One plate per vehicle, 12 a year, carries the power electronics and leads the servo drives' heat into two steel sills.

Datum: x = 0 midway between the sills, y = 0 at the front bulkhead; the rear one is at 775. The sills span x = 300 to 340 each side, with M6 threads at ±320, y = 54, 294, 494, 734.

M5 fixings:
- six drives at (±230; 274, 434, 594), four each, 120 x 116 apart
- six resistors at x = ±122, same y, two each, 116 apart in y
- two small units at (150, 124) and (225, 114), two each, 86 apart in y
- fuse at (45, 99), two, 50 apart in x
- contactors at (±45, 198), two each on a 78 circle, 40° from x

Studs 8 long: M8 at (±45, 662); M6 at (±82; 115, 337, 559).

Units, copper bars and their guard weigh about 15 kg. Sealed, dry bay.

Heat matters more than weight here: 15 kg hardly bends a plate between sills, but six drives must lose their heat sideways. Aluminium 5052 conducts roughly three times as well as mild steel, so the plate is 5052-H32, laser cut and tapped.

It measures 680 x 750 x 8. The width covers both sills completely, which gives the heat two full-length contact strips, and eight M6 screws press it down. The length leaves 19 and 6 mm to the bulkheads.

The thickness also suits the fixings. All 46 M5 holes get 8 mm of thread, 1.6 times the screw's diameter, and the 8 mm studs fill their holes without standing out below. Every unit can be screwed on from above at the bench, with no nuts underneath. The corners are rounded to R10.

The model, in CadQuery:

```python
"""Drive plate. Spreads the drives' heat into the sills.

Here y counts from the vehicle's middle, and is 206 more than in the brief. The underside, on the sills, is z = 0.
"""

import math
import cadquery as cq

CLEAR = {3: 3.4, 4: 4.5, 5: 5.5, 6: 6.6, 8: 9, 10: 11, 12: 13.5, 16: 17.5}  # ISO 273 clearance holes
SILL_X = 320
TRAY_W = 680
UNIT_EAR = 16
POWER_Y, POWER_L, POWER_T, POWER_SCREW_Y = 600, 750, 8, (-340, -100, 100, 340)
DRIVE_X, DRIVE_Y, DRIVE_SIZE = 230, (480, 640, 800), (150, 100, 55)
BAR_X = 45
FUSE_Y = 305
CONTACTOR_Y = 404
CONTACTOR_FEET = 78
FUSE_FEET = 50
INSULATOR_Y = 868
PRECHARGE_AT, RELAY_AT, PRECHARGE_SIZE, RESISTOR_X, RESISTOR_SIZE = (150, 330), (225, 320), (50, 70, 30), 122, (50, 100, 30)
GUARD_Y = (228, 894)
GUARD_LIDS = 3
GUARD_POST = (82, -18)


def grid(w, h, at=(0, 0)):
    return [(at[0] + s * w / 2, at[1] + e * h / 2) for s in (-1, 1) for e in (-1, 1)]


def ring(pcd, count, start=0):
    return [(pcd / 2 * math.cos(a), pcd / 2 * math.sin(a)) for a in (math.radians(start + 360 * k / count) for k in range(count))]


def ear_holes(w, length, at=(0, 0)):
    """Screw holes in the two ears of a bought unit: one each on a narrow unit, else two."""
    return sorted(set(grid(w - 30 if w > 80 else 0, length + UNIT_EAR, at)))


POWER_UNIT_SCREWS = (
    [ear_holes(*DRIVE_SIZE[:2], (s * DRIVE_X, y)) for y in DRIVE_Y for s in (-1, 1)]
    + [ear_holes(*RESISTOR_SIZE[:2], (s * RESISTOR_X, y)) for y in DRIVE_Y for s in (-1, 1)]
    + [ear_holes(*PRECHARGE_SIZE[:2], at) for at in (PRECHARGE_AT, RELAY_AT)]
    + [[(BAR_X + e * FUSE_FEET / 2, FUSE_Y) for e in (-1, 1)]]
    + [[(s * BAR_X + x, CONTACTOR_Y + y) for x, y in ring(CONTACTOR_FEET, 2, 40)] for s in (-1, 1)])
POWER_SCREWS = [(s * SILL_X, POWER_Y + y) for s in (-1, 1) for y in POWER_SCREW_Y]
GUARD_LID_L = (GUARD_Y[1] - GUARD_Y[0]) / GUARD_LIDS
GUARD_LID_Y = [GUARD_Y[0] + (k + 0.5) * GUARD_LID_L for k in range(GUARD_LIDS)]
GUARD_POSTS = [(s * GUARD_POST[0], y + GUARD_POST[1]) for y in GUARD_LID_Y for s in (-1, 1)]


def make_carrier_plate(middle, length, t, screws, units):
    return (
        cq.Workplane("XY", origin=(0, middle, 0))
        .box(TRAY_W, length, t, centered=(True, True, False))
        .edges("|Z").fillet(10)
        .faces(">Z").workplane(origin=(0, 0, 0))
        .pushPoints(screws).hole(CLEAR[6])
        .pushPoints([p for unit in units for p in unit]).hole(5)
    )


plate = (
    make_carrier_plate(POWER_Y, POWER_L, POWER_T, POWER_SCREWS, POWER_UNIT_SCREWS)
    .faces(">Z").workplane(origin=(0, 0, 0))
    .pushPoints([(-BAR_X, INSULATOR_Y), (BAR_X, INSULATOR_Y)]).hole(8)
    .pushPoints(GUARD_POSTS).hole(6)
)

result = plate
```
